A thin aluminium cover, 3 mm thick and 0.7 kg, has to stand 94 mm above the 12 mm steel deck of an indoor instrument, on four supports at 120 mm to each side and 151 mm to front and back of the centre. Deck and cover both have 4.5 mm holes on each support's axis, the cover's countersunk for a flush screw. A moving ring passes 24 mm inboard of the axis and a sheet wall stands 12.5 mm outboard. Allow for a hand leaning on the cover with 200 N; we need 80 supports a year.

Even if one support takes the whole 200 N, a 12 mm round bar sees less than 3 MPa, so the size follows from the threads and the space. Twelve millimetres leaves a 4 mm wall round an M4 thread, 6.5 mm to the outer wall and 18 mm to the moving ring.

I use 6061-T6 bar: it needs no coating indoors and cuts quickly. The pillar is faced to 94 mm, chamfered 0.5 mm and tapped M4, 10 mm deep, at each end. That takes the 8 to 9 mm of screw that comes through deck or cover.

Both ends are the same, so there is no wrong way up.

CAD program (CadQuery, mm):

```python
"""Cover pillar."""

from math import radians, tan
import cadquery as cq

PITCH = {2: 0.4, 3: 0.5, 4: 0.7, 5: 0.8, 6: 1, 8: 1.25, 10: 1.5, 16: 2}  # ISO metric coarse


def tapped_hole(d, depth):
    """Cutter for a blind tapped hole that starts at the origin and runs up along z."""
    r, core = d / 2, (d - PITCH[d]) / 2
    drilled = depth + 3 * PITCH[d]
    return (
        cq.Workplane("XZ")
        .polyline([(0, 0), (r, 0), (r, depth), (core, depth), (core, drilled), (0, drilled + core * tan(radians(31)))])
        .close()
        .revolve(360, (0, 0), (0, 1))
    )


COVER_Z = 542
PILLAR_D = 12
TOP_Z = 448
PILLAR_H = COVER_Z - TOP_Z

deck_screw = tapped_hole(4, 10)
cover_screw = deck_screw.mirror("XY").translate((0, 0, PILLAR_H))

pillar = (
    cq.Workplane("XY")
    .circle(PILLAR_D / 2)
    .extrude(PILLAR_H)
    .faces("<Z or >Z")
    .edges()
    .chamfer(0.5)
    .cut(cover_screw)
    .cut(deck_screw)
)

result = pillar
```
